- Grabs the barb of a hardness tester's impact body, holds it cocked, and frees it when a pin is pushed in.
- Datum: the front shoulder of the rod that carries it. The rod ends in an M4.5 x 0.5 stud, 5.1 mm long.
- Barb, cocked: 2.4 mm across, tapering to 1.5; its square ledge is 23.8 mm ahead, on a 1.8 mm neck. A flange on the body can come back to 25.6 mm ahead.
- Release pin: 3.4 mm head with a cone down to 1.7 mm over 2.3 mm; tip 19.3 mm ahead, advancing 2 mm.
- Stop: the rear face lands on the floor of a recess 6.3 mm wide and 6 mm deep.
- Passes through a spring 6.45 mm inside. In loading, its front also enters a ring 5.4 mm inside, whose rear end comes no nearer than 14.5 mm ahead.
- Holds 1.2 N; up to 100 N on the stop. Runs dry.
- 3,000 a year.

The catch has to spring open at every loading and every shot, and its ledge must not wear round. That calls for 420 stainless, turned, slit, then hardened to a spring temper. All bores step down from the rear, so they are cut from one end.

Two crossed 0.8 mm slits, 18 mm long, make four fingers. The 1.9 mm hook overlaps the barb by 0.25 mm a side. Where the bore steps from 3.5 to 2.5 mm, the pin's cone spreads each finger by 0.34 mm, and the hook, farther from the root, opens more.

With 12.3 mm from that step to the root and 0.32 mm to the outer fibre, the stress is 3 x 200,000 x 0.34 x 0.32 / 12.3², about 430 MPa, which hardened 420 stands. The 6 mm hub takes the rod's thread and the stop. At 25 mm long, the catch stays 0.6 mm clear of the body's flange.

CAD program (CadQuery, mm):

```python
"""Catch. Z runs back from the finger tips; the rod's shoulder, the brief's datum, is at z = CATCH_L."""

import cadquery as cq

ROD_THREAD = (4.5, 0.5)
EDGE = 0.3
CATCH_L, HUB_D, HUB_L, CATCH_TAP_L, CATCH_CORE_L = 25, 6, 7, 5.9, 6.5
FINGER_D = 4.15
FINGER_TIP = 3.6
FINGER_TAPER = 3
FINGER_SLIT = 0.8
HOOK_D, HOOK_L, CHAMBER_D, CHAMBER_L, CATCH_BORE = 1.9, 1.2, 2.5, 4.5, 3.5
FINGER_L = CATCH_L - HUB_L


def core_d(thread):
    return thread[0] - thread[1]


# Half section: up the outside, back down the stepped bore
profile = [
    (FINGER_TIP / 2, 0),
    (FINGER_D / 2, FINGER_TAPER),
    (FINGER_D / 2, FINGER_L),
    (HUB_D / 2, FINGER_L + 1),
    (HUB_D / 2, CATCH_L),
    (ROD_THREAD[0] / 2, CATCH_L),
    (ROD_THREAD[0] / 2, CATCH_L - CATCH_TAP_L),
    (core_d(ROD_THREAD) / 2, CATCH_L - CATCH_TAP_L),
    (core_d(ROD_THREAD) / 2, CATCH_L - CATCH_CORE_L),
    (CATCH_BORE / 2, CATCH_L - CATCH_CORE_L),
    (CATCH_BORE / 2, HOOK_L + CHAMBER_L),
    (CHAMBER_D / 2, HOOK_L + CHAMBER_L),
    (CHAMBER_D / 2, HOOK_L),
    (HOOK_D / 2, HOOK_L),
    (HOOK_D / 2, EDGE),
    (HOOK_D / 2 + EDGE, 0),
]

slit = cq.Workplane("XY").rect(2 * HUB_D, FINGER_SLIT).extrude(FINGER_L)

catch = (
    cq.Workplane("XZ")
    .polyline(profile)
    .close()
    .revolve(360, (0, 0), (0, 1))
    .cut(slit)
    .cut(slit.rotate((0, 0, 0), (0, 0, 1), 90))
)

result = catch
```
